Please design the anchor that ties a folding leg's brace to the underside of a wooden table top. The brace ends in a link of 2 mm steel angle, its flange pointing away from the anchor, which turns on a 5 mm rivet. The rivet's axis is 26 mm below the wood and lies across the table. The link runs beside the anchor with a 3 mm spacer, 12 mm in diameter, between them.

Take the anchor's face towards that spacer as datum. Two pilot holes for 4.8 mm screws lie 16 mm behind it, 32 mm apart, centred on the rivet.

When a dog shoves the table endways, the brace pushes or pulls with 275 N at 44.5 degrees to the top. The link must swing freely as the leg folds. Expect damp and cleaning agents. There are four to a table, so 24,000 a year.

A plain angle does this: a foot on the wood and one lug down to the rivet. It is stamped from 2.5 mm S235 in a progressive die, then tumbled and powder coated.

The foot is 52 mm long and 26 mm deep. The pull has 196 N along the wood, 26 mm down, and 193 N away from it. The first loads one screw with 196 x 26 / 32 = 159 N. The second can pry the foot on its rear edge, 10 mm behind the screws, and add 193 x 30 / 10 / 2 = 290 N. That screw's hold is to be tested.

The lug keeps the full 52 mm for its first 10 mm, where the bend is, then tapers to a rounded tip 35 mm below the wood. The link's centre runs about 5 mm from the lug's. This bends the lug with 1.4 N m, or about 60 MPa beside the rivet hole.

The rivet hole is 5.3 mm, so that the coat does not jam the pivot.

The model, in FreeCAD:

```python
"""Brace bracket."""

import FreeCAD as App
import Part
from FreeCAD import Vector

SCREW_HOLE = 5.3
LINK_T = 2.5
ANCHOR_DROP = 26
RIVET_HOLE = 5.3
LUG_L, LUG_FOOT, LUG_R, LUG_TIP, LUG_SHOULDER, LUG_SCREWS, LUG_SCREW_IN = 52, 26, 9, 14, 10, 32, 16


def spread(count, pitch):
    return [(i - (count - 1) / 2) * pitch for i in range(count)]


def prism(points, direction):
    return Part.Face(Part.makePolygon(points + points[:1])).extrude(direction)


def fillet_at(shape, radius, midpoints):
    edges = [e for e in shape.Edges if any(e.CenterOfMass.distanceToPoint(p) < 1e-4 for p in midpoints)]
    return shape.makeFillet(radius, edges)


shoulder, tip = -LUG_SHOULDER, -ANCHOR_DROP - LUG_R

angle = prism(
    [
        Vector(-LUG_L / 2, y, z)
        for y, z in [(0, 0), (-LUG_FOOT, 0), (-LUG_FOOT, -LINK_T), (-LINK_T, -LINK_T), (-LINK_T, tip), (0, tip)]
    ],
    Vector(LUG_L, 0, 0),
)
angle = fillet_at(angle, LINK_T, [Vector(0, -LINK_T, -LINK_T)])
angle = fillet_at(angle, 2 * LINK_T, [Vector(0, 0, 0)])

lug = prism(
    [
        Vector(x, 0, z)
        for x, z in [
            (-LUG_L / 2, 0), (-LUG_L / 2, shoulder), (-LUG_TIP / 2, tip),
            (LUG_TIP / 2, tip), (LUG_L / 2, shoulder), (LUG_L / 2, 0),
        ]
    ],
    Vector(0, -LUG_FOOT, 0),
)
lug = fillet_at(lug, LUG_R, [Vector(x, -LUG_FOOT / 2, tip) for x in spread(2, LUG_TIP)])

rivet = Part.makeCylinder(RIVET_HOLE / 2, LUG_FOOT, Vector(0, 0, -ANCHOR_DROP), Vector(0, -1, 0))
screws = [
    Part.makeCylinder(SCREW_HOLE / 2, LINK_T, Vector(x, -LUG_SCREW_IN, -LINK_T))
    for x in spread(2, LUG_SCREWS)
]

bracket = angle.common(lug)
for hole in [rivet] + screws:
    bracket = bracket.cut(hole)

result = bracket.removeSplitter()
Part.show(result)
```
